- A shelf that holds a chiller's water tank above its pump, from the front frame alone.
- Datum: bench level, middle of the case front; x right, y rear, z up, in mm.
- Front frame: rear face y 1.2, M4 threads at x ±52, z 108; its side lips leave x ±102.8 free.
- Tank: four legs end at z 118, at x ±80, y 18 and 78, with pilot holes for 2.9 screws from below.
- Two hose tails, 15 across, hang from the tank at x 68, y 30 and 70. A level switch with its lead hangs at x 9, y 42.
- Pump top: z 84. Lagged hoses close the space behind y 83.4.
- Load: the tank brimful, 20 N at y 56. A foam pad, 3 thick, also presses on 120 cm² of the tank's lid, about the same y; the splash guard above squeezes it by 1.
- Humid air, and drips are possible.
- 1,500 a year.

The tank hangs 55 mm behind the only face that can hold it, so the shelf is a cantilever. I fold it from 1.2 mm galvanised steel, whose zinc stands the damp air.

The front flange is 30 deep and lies flat on the frame. The weight gives 20 N x 55 mm = 1.1 N·m. The flange bears at its lower edge, 20 below the screws, so for the weight alone they pull with 55 N together, or 27 N each.

The pad on the lid presses harder than the tank weighs. Soft closed-cell foam squeezed by a third gives some 20 kPa, so 120 cm² push with up to 240 N. With the weight that makes 260 N x 55 mm = 14.3 N·m, and the screws pull with 715 N together. A single M4 screw of class 4.8 bears 2.7 kN. The pad is squeezed by only 1 mm, so its push fades as the shelf gives and can't fold it down.

Cheeks 30 deep run along both sides. Their toes also bear on the frame, so the shelf does not hinge on its front bend.

The shelf ends at y 83, just in front of the lagged hoses. The tank reaches further back, but its rear legs, at y 78, still stand on the sheet.

Three 18 mm holes pass the two hose tails and the level switch, with 1.5 to spare round each tail.

CAD program (build123d, mm):

```python
"""Tank bracket. Holds the tank above the pump; the toes of its cheeks bear on the front frame"""

from build123d import *

T = 1.2
M4_CLEAR = 4.5
M3_CLEAR = 3.4
TANK_W = 180
TANK_Z = 126
TANK_LEG = 8
TANK_BOSSES = [(x, y) for x in (-80, 80) for y in (18, 78)]
BRACKET_Z, BRACKET_D, BRACKET_H, BRACKET_SCREWS = TANK_Z - TANK_LEG, 83, 30, [(-52, 108), (52, 108)]
LEVEL = (9, 42)
RETURN_X = 68
RETURN_Y = 30
PUMP_Y = 70
SPIGOTS = [(RETURN_X, PUMP_Y), (RETURN_X, RETURN_Y)]
HANGING = (Align.CENTER, Align.CENTER, Align.MAX)
FRONT = (90, 0, 0)


def flange(start, end, way, height, t=T):
    """A square bend of inside radius t and its leg; start to end is the outer corner."""
    edge = Vector(end) - Vector(start)
    with BuildPart() as leg:
        with BuildSketch(Plane(start, x_dir=Vector(way).cross(edge), z_dir=edge)):
            with Locations((2 * t, 2 * t)):
                Circle(2 * t)
                Circle(t, mode=Mode.SUBTRACT)
            Rectangle(2 * t, 2 * t, align=Align.MIN, mode=Mode.INTERSECT)
            with Locations((0, 2 * t)):
                Rectangle(t, height - 2 * t, align=Align.MIN)
        extrude(amount=edge.length)
    return leg.part


def holes(places, d, depth):
    with Locations(*places):
        Cylinder(d / 2, depth, align=HANGING, mode=Mode.SUBTRACT)


half = TANK_W / 2 + 7
with BuildPart() as bracket:
    add(flange((half, BRACKET_D, BRACKET_Z), (half, 3 * T, BRACKET_Z), (0, 0, -1), BRACKET_H))
    with Locations((half - T, T, BRACKET_Z - BRACKET_H)):
        Box(T, 2 * T, BRACKET_H / 2, align=Align.MIN)
    mirror(about=Plane.YZ)
    add(flange((TANK_W / 2, T, BRACKET_Z), (-TANK_W / 2, T, BRACKET_Z), (0, 0, -1), BRACKET_H))
    with Locations((2 * T - half, 3 * T, BRACKET_Z - T)):
        Box(2 * half - 4 * T, BRACKET_D - 3 * T, T, align=Align.MIN)
    holes([Location((x, T, z), FRONT) for x, z in BRACKET_SCREWS], M4_CLEAR, T)
    holes([(*at, BRACKET_Z) for at in TANK_BOSSES], M3_CLEAR, T)
    holes([(*at, BRACKET_Z) for at in (*SPIGOTS, LEVEL)], 18, T)

result = bracket.part
```
